- Clamps a plastic propeller on its motor. The motor turns anticlockwise seen from above.
- Datum: the top of the propeller's hub, on the axis.
- Stud: M5 x 0.8, right-hand, standing 5.8 mm above the hub, with a 0.6 mm chamfer at its end.
- Hub: polycarbonate, 12.4 mm across at the top, with a 5.2 mm bore. It mustn't be crushed.
- Users change propellers at the field with a spanner, or with only a 1.5 mm hex key.
- Torque 0.052 N m, up to 25,500 rpm, so it must be light and balanced.
- It is the highest point over its motor and may strike gates: no sharp top.
- 1,200 a year.

Light, round and threaded: the nut is turned from 6061-T6 hexagon bar.

The hexagon is 11 mm across flats, which puts about 83 mm² on the polycarbonate. A common 8 mm nut would have 34 mm². It is only 2.2 mm high; above it the nut narrows to a rounded dome, 11.3 mm high in all.

The thread is 7 mm deep and the drilling 8.2 mm, so the stud's 5.8 mm never bottoms and the nut always clamps the hub.

For the hex key, which measures 1.7 mm over its corners, a 2 mm hole crosses the dome at 7.8 mm. Its lower edge is 1 mm above the stud's end, so the key passes right through. A 2.5 mm spot face at each mouth gives the drill a square start on the curved side.

CAD program (build123d, mm):

```python
"""Nut right."""

import math
from build123d import *

ON = (Align.CENTER, Align.CENTER, Align.MIN)
STUD_D = 5
NUT_AF, NUT_HEX_H, NUT_H, DOME_D, NUT_PIN_D, NUT_PIN_Z = 11, 2.2, 11.3, 10, 2, 7.8
NUT_SPOT_D, NUT_SPOT_X = 2.5, 2.8  # diameter, distance from the axis; a spot face at each mouth starts the cross drill square
NUT_BEVEL, DOME_TIP_R, NUT_THREAD, NUT_DRILL_D, NUT_DRILLED = 0.5, 2.4, 7, 4.2, 8.2


def polar(r, angle):
    return r * math.cos(math.radians(angle)), r * math.sin(math.radians(angle))


def nut_profile():
    """From the tip down the dome to the hexagon's shoulder."""
    crown = Vector(*polar(DOME_TIP_R, 32)) + Vector(0, NUT_H - DOME_TIP_R)
    with BuildLine() as profile:
        RadiusArc((0, NUT_H), crown, DOME_TIP_R)
        TangentArc(crown, (DOME_D / 2, NUT_HEX_H), tangent=polar(1, -58))
    return profile.line


corner = NUT_AF / math.sqrt(3)
with BuildPart() as nut:
    with BuildSketch(Plane.XZ):
        with BuildLine():
            add(nut_profile())
            Polyline((DOME_D / 2, NUT_HEX_H), (NUT_AF / 2 + 0.1, NUT_HEX_H), (corner + 0.1, NUT_HEX_H - NUT_BEVEL), (corner + 0.1, 0), (0, 0), (0, NUT_H))
        make_face()
    revolve(axis=Axis.Z)
    with BuildSketch():
        RegularPolygon(corner, 6)
    extrude(amount=NUT_H, mode=Mode.INTERSECT)
    Cylinder(STUD_D / 2, NUT_THREAD, align=ON, mode=Mode.SUBTRACT)
    Cylinder(NUT_DRILL_D / 2, NUT_DRILLED, align=ON, mode=Mode.SUBTRACT)
    with Locations(Plane.YZ * Pos(0, NUT_PIN_Z)):
        Cylinder(NUT_PIN_D / 2, NUT_AF, mode=Mode.SUBTRACT)
    with Locations(*[Plane((side * NUT_SPOT_X, 0, NUT_PIN_Z), z_dir=(side, 0, 0)) for side in (-1, 1)]):
        Cylinder(NUT_SPOT_D / 2, NUT_AF, align=ON, mode=Mode.SUBTRACT)

result = nut.part
```
